- Carries a circuit board inside an underwater vehicle's hull, bore Ø99, and slides in and out with the hull's end seat. 100 a year.
- Datum: on the hull's axis, at the plane where the tray bears on the seat, or at the front end on the camera bracket's 2 mm flange, which lies between them; x into the hull, z up.
- Four M3 screws at x = 0, on a radius of 44.5 mm, at −15°, 55°, 125° and 195° from the horizontal.
- A camera bracket passes through the bearing plane, within Ø79 and above z = −22.
- Board: underside at z = −26, held at x = 32 and 102, y = ±27, on 6 mm press-in standoffs that need Ø4.2 holes.
- A tunnel crosses the hull, at its nearest from x = 112.
- At the rear end, where the tray bears on the seat itself, the board's motor drivers give off 5 W through a pad at x = 78. The heat must reach the seat, which is water-cooled.
- Dry air; leads lie against the edges.

The tray is also the heat path, so it should be one piece of metal from board to seat. I cut it from 2 mm 5052, which bends without cracking, and fold it once at a 2 mm inside radius.

The upright is an arch of Ø97 with a Ø80 window for the camera bracket. The window ends in a flat sill at z = −23, so a solid strip remains above the bend to carry heat and stiffen it.

The shelf is 64 mm wide and ends at x = 107, 5 mm short of the tunnel. Its top is at z = −30, and its lower corners lie 45 mm from the axis, so they clear the hull. The standoffs start flush with its underside and hold the board 4 mm above it.

From pad to bend the shelf warms by 5 W × 0.078 m / (138 × 0.000128) = 22 K; a test under load must show that the drivers stand it. The edges are tumbled for the leads' sake.

The part in OpenSCAD (millimetres):

```openscad
// Tray. The origin lies on the hull's axis, 38 mm outboard of the bearing plane, and x points out of the hull: the brief's x is -38 - x.

$fn = 192;
eps = 0.1;

M3_CLEAR = 3.4;
DOME_Z = 11;
SEAT_SPIGOT = 25;
BULKHEAD_D = 97;
BULKHEAD_T = 2;
BULKHEAD_SCREW_R = 44.5;
BULKHEAD_ANGLES = [-15, 55, 125, 195];
BULKHEAD_X = -DOME_Z - SEAT_SPIGOT;
TRAY_T = 2;
TRAY_BEND_R = 2;
TRAY_W = 64;
TRAY_Z = -30;
TRAY_END = -145;
TRAY_WINDOW_D = 80;
TRAY_SILL = -23;
TRAY_CORNER_R = 3;
TRAY_X = BULKHEAD_X - BULKHEAD_T;
STANDOFF_D = 4.2;
STANDOFF_X = [-70, -140];
STANDOFF_Y = 27;

TRAY_BEND_X = TRAY_X - TRAY_T - TRAY_BEND_R;
TRAY_BEND_Z = TRAY_Z + TRAY_BEND_R;

// A disc without the part below the given height.
module disc_above(d, height) {
    difference() {
        circle(d = d);
        translate([-d / 2 - 1, height - d]) square([d + 2, d]);
    }
}

// The upright of the tray, in (y, z): an arch on a foot that runs into the bend.
module tray_arch() {
    difference() {
        disc_above(BULKHEAD_D, TRAY_BEND_Z);
        disc_above(TRAY_WINDOW_D, TRAY_SILL);
        for (angle = BULKHEAD_ANGLES)
            translate(BULKHEAD_SCREW_R * [cos(angle), sin(angle)])
                circle(d = M3_CLEAR);
    }
}

// The bend, in (x, z) from its centre, with short legs that reach into the upright and the shelf.
module tray_bend() {
    r = TRAY_BEND_R + TRAY_T;
    intersection() {
        difference() {
            circle(r);
            circle(TRAY_BEND_R);
        }
        translate([0, -TRAY_W]) square(TRAY_W);
    }
    translate([TRAY_BEND_R, 0]) square([TRAY_T, 1]);
    translate([-1, -r]) square([1, TRAY_T]);
}

module tray_shelf() {
    difference() {
        hull() {
            for (side = [1, -1])
                translate([TRAY_END + TRAY_CORNER_R, side * (TRAY_W / 2 - TRAY_CORNER_R)])
                    circle(TRAY_CORNER_R);
            translate([TRAY_BEND_X - 1, -TRAY_W / 2]) square([1, TRAY_W]);
        }
        for (x = STANDOFF_X, side = [1, -1])
            translate([x, side * STANDOFF_Y]) circle(d = STANDOFF_D);
    }
}

union() {
    translate([TRAY_X - TRAY_T, 0, 0])
        rotate([90, 0, 90])
            linear_extrude(TRAY_T) tray_arch();
    translate([TRAY_BEND_X, 0, TRAY_BEND_Z])
        rotate([90, 0, 0])
            linear_extrude(TRAY_W, center = true) tray_bend();
    translate([0, 0, TRAY_Z - TRAY_T])
        linear_extrude(TRAY_T) tray_shelf();
}
```
